- Purpose: to add section round a perforated centrifuge wall, midway up.
- The wall is a stainless 304 tube, 306 mm outside and 3 mm thick. Measured from its foot, it is plain between hole edges at 86.5 and 106.5 mm. No hole may be covered.
- The ring passes over the tube from above, before anything else is fitted outside.
- At 3,000 rpm the empty wall grows by about 0.013 mm a side, and more with a charge. The ring must stay tight at rest and at speed, and must not creep along the tube.
- Casing bore: 350 mm.
- Wet with filtrate; steam at 121 °C.
- 60 needed each year.

A ring that must stay tight at speed is best shrunk on. Its own mass stretches it by about 0.015 mm a side at 3,000 rpm, hardly more than the wall grows, so 0.03 mm of shrink a side survives. Heated by 200 °C it opens by 1 mm and drops over the tube. In 304, like the wall, it expands at the same rate in the autoclave.

It is a strip, cut, rolled, butt welded and bored to the tube's measured girth. The section is 15 × 3 mm, which leaves 2.5 mm to the holes below when it is centred in the plain belt.

Eight lugs on the upper edge, 10 mm long and 1.2 mm high, are there for the torch to melt onto the wall. They hold the ring in place without filler and still clear the holes above by 1.3 mm. The lower edge of the bore has a 0.5 mm lead-in.

The model, in CadQuery:

```python
"""Middle hoop. z = 0 is its lower edge, 89 mm above the tube's foot. The seam lies on +x, midway between two tacks."""

import cadquery as cq

BORE_R = 150
WALL = 3  # the tube's, like BORE_R
SHELL_R = BORE_R + WALL
HOOP_SHRINK = 0.03  # a side: it goes on hot
HOOP_H = 15
HOOP_T = 3
TACKS = 8
TACK_L = 10
TACK_H = 1.2  # the tack welds' beads are lugs of the hoop that the torch fuses to the shell
EDGE = 0.5

bore, r = SHELL_R - HOOP_SHRINK, SHELL_R + HOOP_T
hoop = (
    cq.Workplane("XZ")
    .polyline([
        (bore + EDGE, 0), (r - EDGE, 0), (r, EDGE),
        (r, HOOP_H - EDGE), (r - EDGE, HOOP_H), (SHELL_R + EDGE + TACK_H, HOOP_H),
        (SHELL_R + EDGE, HOOP_H + TACK_H), (bore, HOOP_H + TACK_H), (bore, EDGE),
    ])
    .close()
    .revolve(360, (0, 0), (0, 1))
)
gaps = (
    cq.Workplane("XY")
    .workplane(offset=HOOP_H)
    .circle(r)
    .polarArray(SHELL_R, 180 / TACKS, 360, TACKS)
    .rect(HOOP_T + TACK_H, TACK_L)
    .extrude(2 * TACK_H)
)

result = hoop.cut(gaps)
```
